Each wheel of a delivery robot has a hole in its face, through which the axle nut is tightened. The hole needs a cover that keeps out dirt, stays on over rough paving, and can be prised off for service. Positions run outward from the wheel's middle plane.

- Hole: 31 mm diameter in aluminium, from 16 to the wheel's face at 34.
- Inside: an M12 axle that ends at 34, and a nut 21 mm across its corners that ends at 28.
- The tyre's side stands at 40; nothing should project beyond it.
- No load but vibration and passing shoes.
- Rain, salt, sunlight.
- Four per robot, 400 a year.

The axle ends flush with the wheel's face, so a flat disc won't do: the cap must be hollow and stand proud. Its inside ends at 35.5, which clears the axle by 1.5 mm. With a 3 mm top the outside is at 38.5, still within the tyre's side. The 26 mm bore passes over the nut.

An 8 mm spigot reaches into the wheel. It is knurled and 0.04 mm larger than the hole, so it presses in and grips without screws or clips. A cap of one diameter can't be prised off, as its plain side has no edge for a tool to get under. Nor does anything stop such a cap at 8 mm when it is pressed in, and 1.5 mm deeper it rubs on the axle, which stands still in the front wheels. So the part outside the wheel is a collar of 34 mm diameter up to 35.5, and a head of 37 mm diameter from there to 38.5. The collar stops on the wheel's face, and a screwdriver goes into the 1.5 mm gap under the head. The wheel's bolt wells stay clear, as they begin 20 mm from the axis and the head ends at 18.5. A 2.5 mm radius on the rim lets a shoe slide off.

Turned from 6061 bar, it expands with the aluminium wheel, so the grip stays the same in frost and sun. The visible part is powder coated; the knurl is masked.

CAD program (FreeCAD, mm):

```python
"""Hub cap. Its spigot is knurled, its collar stops on the wheel's face, and a screwdriver goes under its head."""

import FreeCAD as App
import Part
from FreeCAD import Vector

RIM_FACE = 34
CAP_D = 31


def rod(d, z0, z1):
    return Part.makeCylinder(d / 2, abs(z1 - z0), Vector(0, 0, min(z0, z1)))


CAP_SPAN, CAP_EDGE, CAP_WALL = (RIM_FACE - 8, RIM_FACE + 4.5), 2.5, 2.5
CAP_COLLAR, CAP_HEAD, CAP_TOP = 34, 37, 3  # the diameters of collar and head, and the head's thickness

low, top = CAP_SPAN
under = top - CAP_TOP  # the head's underside, and the end of the bore
cap = rod(CAP_D + 0.04, low, RIM_FACE)
cap = cap.fuse(rod(CAP_COLLAR, RIM_FACE, under))
cap = cap.fuse(rod(CAP_HEAD, under, top)).removeSplitter()
cap = cap.makeFillet(CAP_EDGE, [e for e in cap.Edges if e.BoundBox.ZMin > top - 0.01])
cap = cap.makeChamfer(0.5, [e for e in cap.Edges if e.BoundBox.ZMax < low + 0.01])
cap = cap.cut(rod(CAP_D - 2 * CAP_WALL, low, under))

result = cap
Part.show(result)
```
